- Passes a drone shaft's torque into its plastic propeller, and the propeller's lift into the nut above.
- Heights are from the top face of the propeller's hub, on the shaft's axis.
- Propeller: ABS, with a hexagonal pocket 6.65 mm across flats and 4.3 mm deep.
- Shaft: 2.98 mm, with a loose cross pin, 1.2 × 8 mm, at +1.9 mm; M3 thread from +3.6 mm.
- Lock nut: 5.5 mm across flats, bearing at +5 mm. It sits in a cap whose inside is 11.4 mm wide at its mouth and 10.2 mm at the nut.
- The nut must clamp the propeller, never the pin, whatever the stack's tolerances.
- 0.045 N m and 3 N of lift at full thrust, and 0.09 N m for up to 0.2 s when the rotor is blocked; outdoors.
- Needed: 120,000 a year.

A loose 1.2 mm pin would bear on only about 3 mm² of ABS at each end and could wear its way in, so a metal piece takes the pin and hands the torque on over a larger face. Zinc die casting forms hexagon, flange and slot in one shot, and suits 120,000 a year.

The hexagon is 6.4 mm across flats and 4 mm deep. It slips into the pocket and stops short of its floor, so the flange seats first. That flange, 9.6 mm across and 3 mm high, presses on the hub and clears the cap's inside. A 6.4 mm boss carries on up to the nut at +5 mm.

The pin lies in a slot 1.4 mm wide, open at the top, so no slide is needed. Its floor is 0.5 mm below the pin, which keeps clamping force off it. The bore tapers from 3.3 to 3.1 mm, for draft and an easy fit on the shaft. The parting line runs under the flange.

The part in CadQuery (millimetres):

```python
"""Hub collar. Its hexagon drives the hub, its slot takes the cross pin, and the lock nut bears on its top.
The hub's top face, from which the brief counts heights, lies at z = 51 here."""

import math
import cadquery as cq

SLIP = 0.12  # play of a moulded bore on the shaft
SHAFT_D = 2.98
PIN_D = 1.2
PIN_HOLE_D = 1.3
PIN_Z = 52.9
HUB_Z = (41.5, 51)
HEX_AF, HEX_DEPTH, DRIVER_D, DRIVER_TOP, NUT_SEAT_D = 6.4, 4, 9.6, 54, 6.4
NUT_Z = 56


def slope(degrees):
    return math.tan(math.radians(degrees))


def pin(d, root, tip, draft):
    """A round boss or hole on the z axis, d across at its tip and wider by the draft at its root."""
    r = d / 2
    return (
        cq.Workplane("XZ")
        .polyline([(0, root), (r + abs(tip - root) * slope(draft), root), (r, tip), (0, tip)])
        .close()
        .revolve(360, (0, 0), (0, 1))
    )


def bar(length, wide, root, tip, draft):
    """A rib along y, as wide as given at its tip and thicker by the draft at its root."""
    more = 2 * abs(tip - root) * slope(draft)
    return (
        cq.Workplane("XY", origin=(0, 0, tip))
        .rect(wide, length)
        .workplane(offset=root - tip)
        .rect(wide + more, length + more)
        .loft(ruled=True)
    )


def hexagon(flats, root, depth, draft):
    """A hexagon reaching down from root, flats across there and smaller by the draft at its foot."""
    foot = flats - 2 * depth * slope(draft)
    return (
        cq.Workplane("XY", origin=(0, 0, root - depth))
        .polygon(6, 2 * foot / math.sqrt(3))
        .workplane(offset=depth)
        .polygon(6, 2 * flats / math.sqrt(3))
        .loft(ruled=True)
    )


seat = HUB_Z[1]
collar = (
    pin(DRIVER_D - 0.2, seat, DRIVER_TOP, 2)
    .union(pin(NUT_SEAT_D, DRIVER_TOP, NUT_Z, 2))
    .union(hexagon(HEX_AF, seat, HEX_DEPTH, 0.6))
    .cut(pin(SHAFT_D + SLIP, NUT_Z, seat - HEX_DEPTH, 0.6))
    .cut(bar(12, PIN_HOLE_D + 0.1, NUT_Z, PIN_Z - PIN_D / 2 - 0.5, 1))  # deep enough for the stack's tolerances
)

result = collar
```
